- Ground plate of a tabletop teaching arm driven by water syringes. Datum: the arm's turning axis, x sideways, y to the rear.
- Upright M3 screws stand at (0, 0) and (-49, 85).
- A control box, 120 mm wide, stands between y = 155 and 197. Its two 2.5 mm walls, flush with those limits, each have two tabs 20 mm long at x = ±30. Its 2.5 mm end plates, centred at x = ±55.5, each have a 10 mm tab at y = 176. All tabs are 2.5 mm deep.
- Four feet, 20 mm across, go underneath.
- The turntable above is 58 mm across.
- The stretched arm tips forward with 0.12 N m about the front feet. Thumbs push the box forward with 20 N.
- Classroom use, with water drips.
- It must lie in a 300 x 150 mm tray. 5,000 a year.

The plate has to join three things in fixed positions and resist tipping, so I make it one piece, laser-cut from 2.5 mm plywood. It is 245 x 120 mm, with R8 corners, and lies in the tray.

It starts 42 mm ahead of the axis. That leaves 13 mm in front of the turntable and lets the front feet stand well forward against the arm's pull. It ends 6 mm behind the control box. The width equals the box's.

The plate doesn't stay put under the thumbs by itself. The whole kit weighs about 220 g, or 2.2 N, so a 20 N push slides it forward on its feet. One hand must hold the box while the other works a plunger, and the kit's instructions must say so.

Six slots take the box: four of 20.2 x 2.6 mm for the walls and two of 10.2 x 2.6 mm for the ends. The extra 0.1 mm across the sheet is for glue. At 2.5 mm the plate is as deep as the tabs, so they finish flush underneath. Two 3.2 mm holes take the upright screws.

The model, in OpenSCAD:

```openscad
// Base.

$fn = 96;

T = 2.5; // basswood model plywood, sanded; set to each batch as measured (2.3 to 2.7), and every slot and stack follows
SLOT_PLAY = 0.1; // across the sheet, for glue
TAB_PLAY = 0.2; // along a tab
PIVOT_HOLE = 3.2; // clears an M3 screw, which stands fixed in the plate
TAB = 10;
BASE_L = 245;
BASE_W = 120;
BASE_R = 8;
BASE_FRONT = 42;
BOX_FRONT = 155;
BOX_DEPTH = 42;
BOX_END_X = 55.5; // middle of each end plate
BOX_TAB = 20;
BOX_TAB_X = 30;
ANCHOR = [-49, 85]; // the swivel cylinder's pivot

module outline() {
    translate([0, BASE_L / 2 - BASE_FRONT])
        offset(r = BASE_R)
            square([BASE_W - 2 * BASE_R, BASE_L - 2 * BASE_R], center = true);
}

module box_slots() {
    translate([0, BOX_FRONT + BOX_DEPTH / 2])
        for (side = [-1, 1]) {
            for (x = [-BOX_TAB_X, BOX_TAB_X])
                translate([x, side * (BOX_DEPTH - T) / 2])
                    square([BOX_TAB + TAB_PLAY, T + SLOT_PLAY], center = true);
            translate([side * BOX_END_X, 0])
                square([T + SLOT_PLAY, TAB + TAB_PLAY], center = true);
        }
}

module base() {
    linear_extrude(height = T)
        difference() {
            outline();
            box_slots();
            for (p = [[0, 0], ANCHOR])
                translate(p)
                    circle(d = PIVOT_HOLE);
        }
}

base();
```
